- Holds a magnetic position sensor upright beside an air cylinder, where it reads a magnet in the piston.
- Datum: z = 0 is the underside of the thick plate above; x = 0 is the sensor's back, with the cylinder on the positive side; y = 0 is the cylinder's middle.
- Sensor: 92 long, 16 wide, 8 thick, 20 g, its middle at z −48.5. It has two M3 threads in its back, 60 mm apart and 6 mm deep.
- Barrel: its surface is at x 8.5.
- Plate above: can be drilled and tapped from below, on the side away from the cylinder.
- Load: the sensor and a tug on its lead.
- The bracket must not disturb the magnet's field.
- 150 a year.

A plain angle does this job: one leg under the plate, the other down the sensor's back. Aluminium leaves the magnet's field alone, where steel would bend it. 5052-H32 at 1.5 mm is stiff enough for 20 g and takes a tight bend, with 1.5 mm inner radius.

The upright leg is 86.5 mm long, 8 mm past the lower sensor screw. Its holes are at z −18.5 and −78.5. All the metal lies behind x = 0, so the 0.5 mm between sensor and barrel stays free.

The flange is 18 mm long and has its two screws side by side, 14 mm apart, so the bracket can't turn when someone pulls the lead. That sets the width of 26 mm. All four holes are 3.4 mm, which leaves a little room to line the sensor up with the barrel. The part is laser-cut, bent once and tumbled.

The part in build123d (millimetres):

```python
"""Sensor bracket. Hangs the position sensor from the load plate; z = 0 is its top, x = 0 the face for the sensor."""

from build123d import *

BOTTOM = 28
CHASSIS_T = 2
PANEL_T = 1.5
CORNER_R = 2
FLOOR = BOTTOM + CHASSIS_T
UNDER_DECK = 156
STROKE = 75
CAP_T = 10
LOAD_T = 15
SPIGOT_H = 5
BARREL_L = UNDER_DECK - LOAD_T - FLOOR - CAP_T
PISTON_H = BARREL_L - 2 * SPIGOT_H - STROKE
PISTON_Z = FLOOR + CAP_T + SPIGOT_H + STROKE
PISTON_MAGNET = (5, 10)
MAGNET_SEAT = (5.1, 11)
TRACKER_SPAN = 60
TRACKER_Z = PISTON_Z + PISTON_H - MAGNET_SEAT[1] + (PISTON_MAGNET[1] - STROKE) / 2  # the middle of the magnet's way
HANGER_W, HANGER_FLANGE, HANGER_END, HANGER_SCREW = 26, 18, 8, (11, 7)  # the sensor's bracket
THREADS = {"M3": (3, 0.5, 2.5, 3.4), "M4": (4, 0.7, 3.3, 4.5), "M5": (5, 0.8, 4.2, 5.5), "M6": (6, 1, 5, 6.6), "M8x1": (8, 1, 7, 9), "1/4-20": (6.35, 1.27, 5.1, 6.8), "G1/8": (9.728, 0.907, 8.8, 10)}
SIDES = (1, -1)


def facing(point, way, x_way=None):
    """A place at point whose z axis points along way."""
    return Plane(origin=point, z_dir=way, x_dir=x_way or ((0, 1, 0) if abs(way[0]) > 0.9 else (1, 0, 0))).location


def clear(size):
    """Radius of a screw's clearance hole."""
    return THREADS[size][3] / 2


def bent(corners, t, radii):
    """Section of a bent sheet that lies to the left of the line through corners, with these inner radii."""
    line = [Vector(*p) for p in corners]
    ways = [(b - a).normalized() for a, b in zip(line, line[1:])]
    left = [Vector(-w.Y, w.X) for w in ways]
    other = [line[0] + left[0] * t, *(p + (a + b) * (t / (1 + a.dot(b))) for p, a, b in zip(line[1:], left, left[1:])), line[-1] + left[-1] * t]
    face = Face(Wire.make_polygon(line + other[::-1]))
    for k, r in enumerate(radii, 1):
        inner, outer = (other[k], line[k]) if ways[k - 1].cross(ways[k]).Z > 0 else (line[k], other[k])
        for point, radius in ((inner, r), (outer, r + t)):
            face = face.fillet_2d(radius, [face.vertices().sort_by_distance(point)[0]])
    return face


HANGER_HOLES = [(-HANGER_SCREW[0], s * HANGER_SCREW[1]) for s in SIDES]
TRACKER_DROP = UNDER_DECK - LOAD_T - TRACKER_Z
TRACKER_HOLES = [facing((0, 0, s * TRACKER_SPAN / 2), (-1, 0, 0)) for s in SIDES]

corners = [(0, -TRACKER_DROP - TRACKER_SPAN / 2 - HANGER_END), (0, 0), (-HANGER_FLANGE, 0)]
with BuildPart() as part:
    extrude(Plane.XZ * bent(corners, PANEL_T, [PANEL_T]), HANGER_W / 2, both=True)
    fillet(part.edges().filter_by(Axis.X).group_by(Axis.Z)[0] + part.edges().filter_by(Axis.Z).group_by(Axis.X)[0], CORNER_R)
    with Locations([Pos(*hole) for hole in HANGER_HOLES] + [Pos(0, 0, -TRACKER_DROP) * hole for hole in TRACKER_HOLES]):
        Hole(clear("M3"), 2 * PANEL_T)

result = part.part
```
